Design the soft skin for the tip of a robotic finger that presses on rough, dusty samples with up to 1 N. It covers a 16 mm cylinder that ends in a half-ball of 8 mm radius. With the ball's centre as datum, it should reach well back along the cylinder but stop short of a bending notch whose edge lies 15.4 mm behind. Two more notches, 2.2 mm wide and centred 9.3 and 12.9 mm behind, lie under it and must stay free to bend. Two holes in the upper side of the nose, up to 4.5 mm across, must stay covered. The covered tip has to enter a 22 mm slot. The skin comes off by hand whenever the tendon under it is changed, and nothing may be left on the finger. About 20 a year plus spares, so tooling must stay simple.

A skin that rubs on rough samples and is stretched on and off needs a tough rubber, so I cast it in polyurethane, which also gives with the two notches under it. Glue would be left on the finger, so it holds by stretch alone: the bore is 15.5 mm on a 16 mm finger, about 3%.

The wall is 1.25 mm as moulded. Stretched on, the cap measures about 18.4 mm across, which leaves room in the 22 mm slot. It is 24 mm long in all, and its rim ends 15 mm behind the ball's centre, 0.4 mm short of the notch. The rim's outer edge is rounded by 0.5 mm, so it doesn't catch on a sample.

The shape is a plain body of revolution with no undercut. One cavity and one round-nosed core make it, and they part at the end of the rim's rounding.

CAD program (CadQuery, mm):

```python
"""Cap. Its origin is the centre of the round nose."""

import math

import cadquery as cq

finger_d = 16
cap_wall, cap_len = 1, 24
cap_grip = 0.5  # the cap is so much smaller than the finger, and pulls off to change the tendon

inner, outer = (finger_d - cap_grip) / 2, finger_d / 2 + cap_wall
rim = cap_len - outer
rim_r = cap_wall / 2
c45 = math.sqrt(0.5)

cap = (
    cq.Workplane("XY")
    .moveTo(0, inner)
    .lineTo(rim, inner)
    .lineTo(rim, outer - rim_r)
    .tangentArcPoint((-rim_r, rim_r), relative=True)
    .lineTo(0, outer)
    .threePointArc((-outer * c45, outer * c45), (-outer, 0))
    .lineTo(-inner, 0)
    .threePointArc((-inner * c45, inner * c45), (0, inner))
    .close()
    .revolve(360, (0, 0, 0), (1, 0, 0))
)

result = cap
```
